Staff lift a full condiment caddy by this part, and it also grips a table number card of 0.3 to 0.8 mm thickness above bottles 220 mm tall. It is fixed to two parallel horizontal wires: one of 3 mm diameter lying on the table, and one of 3.8 mm centred 69 mm above it, which can be set sideways to suit. Along them, 3 mm floor wires cross at 0, 27.5 and 55 mm, and a post stands at -27.5 mm; the part must pass between these. It must take 60 N upward without permanent set, offer a finger opening of at least 45 mm when no card is in, and stay under 280 mm high. Cards are changed by hand, indoors, for years. Volume: 30,000 a year.

A single C10C wire does both jobs: two legs and, at the top, a coil of one and a half turns. Over the upper half two turns lie side by side and pinch the card; their round sections guide it in. The pitch of 3.82 mm leaves 0.02 mm for plating, so the turns just touch. With legs formed parallel, nothing would press them shut, and a gap of 0.3 mm left by the winding would let the thinnest card drop. So each leg is bent 2° inward, toward the plane of the other, and the program draws it so, as it leaves the former. The bend sits 20 mm below the middle of the coil, where the leg is clear of the lower turn. The weld jig pulls each leg's end back by 6.9 mm; welded parallel, the legs press the turns shut with about 4 N.

The coil is 60 mm across on its centre line, with 56 mm clear for fingers. With a finger under both top turns, each leg's 30 N acts 30 mm from the middle: 900 N·mm, or 167 MPa in 3.8 mm wire. In 3 mm wire it would be 340 MPa, above the yield of about 260 MPa.

The legs are 217.7 mm long and end 0.3 mm off the table, which puts the top at 250 mm. At -9 and 51 mm they pass the floor wires. Once they are held parallel, the coil sets them 5.7 mm apart across the two wires that carry them, so the part is turned by 5.5° about the vertical until both legs touch. Their ends are chamfered by 0.4 mm. A wire former winds the whole piece, and all welds stay on the legs, so the coil can spring. The grip is still to be tested.

The part in CadQuery (millimetres):

```python
"""Handle. Finger ring and card clip: a left-handed coil about z, with both legs along +y.

The origin is the middle of the coil, 218 mm above the table and at 21 mm along the wires; +y points down.
The legs are drawn as formed, leaning inward; the weld jig pulls them parallel.
"""

import cadquery as cq

RIM_D = 3.8                             # diameter of the wire
CHAMFER = 0.4                           # on the ends that stay free
FOOT_Z = 0.3                            # they end just off the table
COIL_R = 30
COIL_Z = 218
COIL_TURNS = 1.5                        # the turn behind the card and the back leg
COIL_GAP = 0.02                         # the plating on both turns
COIL_PITCH = RIM_D + COIL_GAP
COIL_L = COIL_TURNS * COIL_PITCH
LEG_L = COIL_Z - FOOT_Z
LEG_SET = 2                             # the legs are bent so many degrees inward; welded parallel, they press the turns shut
LEG_BEND = 20                           # from the middle of the coil down to the bend, clear of the lower turn

front_leg, back_leg = (COIL_R, -COIL_L / 2), (-COIL_R, COIL_L / 2)

helix = cq.Wire.makeHelix(
    COIL_PITCH, COIL_L, COIL_R, center=cq.Vector(0, 0, -COIL_L / 2), lefthand=True
)
coil = (
    cq.Workplane("XZ")
    .pushPoints([front_leg])
    .circle(RIM_D / 2)
    .sweep(cq.Workplane(obj=helix), isFrenet=True)
)
legs = (
    cq.Workplane("XZ")
    .pushPoints([front_leg, back_leg])
    .circle(RIM_D / 2)
    .extrude(-LEG_BEND)
)
handle = coil.union(legs)
# Below the bend, each leg leans toward the plane of the other
for (x, z), lean in ((front_leg, LEG_SET), (back_leg, -LEG_SET)):
    path = cq.Workplane("YZ", origin=(x, LEG_BEND, z)).polarLine(LEG_L - LEG_BEND, lean)
    lower_leg = cq.Workplane("XZ", origin=(x, LEG_BEND, z)).circle(RIM_D / 2).sweep(path)
    handle = handle.union(lower_leg)
handle = handle.faces(">Y").edges().chamfer(CHAMFER)

result = handle
```
